- The layer that bonds a solar panel's cells to its rear sheet and insulates them.
- Glass and rear sheet both measure 1127 x 1715 mm. Datum: their common centre, x across the width.
- The cells' rear faces carry 0.3 mm wires, which must be buried. Ribbons 0.4 mm thick lie between the cells.
- Six upright ribbon tails pass through at y = 0 and x = ±6.5, ±361.5 and ±374.5 mm. Each is 0.4 mm along x and 4 mm along y.
- Neighbouring tails differ by about 13 V.
- Bonded under vacuum at 150 °C, then 25 years at -40 to +85 °C.
- 500,000 a year. The factory's presses do not take a sheet this long.

A clear EPDM film softens in the laminator, flows round the wires and cures there. At 0.5 mm it is thicker than the 0.3 mm wires, so none of them reaches the rear sheet.

The sheet is drawn as trimmed to the glass, 1127 x 1715 mm. It is laid 5 mm oversize all round, so that shrinkage in the laminator bares no edge, and is trimmed after bonding. At 1137 x 1725 mm it is too long for the press, so it is cut from the roll.

Six slits let the tails through. Each is 6 x 8 mm, which leaves 2 mm beside the tail's edges and 2.8 mm before and behind its faces. The film can thus be lowered over all six upright tails at once. A 7 mm strip remains between the two slits of each pair and keeps film between tails of different voltage.

CAD program (build123d, mm):

```python
"""Rear encapsulant, drawn as trimmed to the glass after bonding; it is cut 5 mm larger all round."""

from build123d import *

LENGTH, WIDTH = 1722, 1134
CELL_W = 182
GAP = 2
PITCH_X = CELL_W + GAP
GLASS_INSET = 3.5
FILM_T = 0.5
SLIT = (6, 8)
PANE = (WIDTH - 2 * GLASS_INSET, LENGTH - 2 * GLASS_INSET)
TAIL_X = 6.5
BOX_PITCH = 2 * PITCH_X
BOXES = [Pos(-BOX_PITCH, 0) * Rot(Z=180), Pos(0, 0), Pos(BOX_PITCH, 0)]  # negative, centre, positive
SLITS = [box * Pos(side * TAIL_X, 0) for box in BOXES for side in (-1, 1)]

with BuildPart() as film:
    with BuildSketch():
        Rectangle(*PANE)
        with Locations(SLITS):
            Rectangle(*SLIT, mode=Mode.SUBTRACT)
    extrude(amount=FILM_T)

result = film.part
```
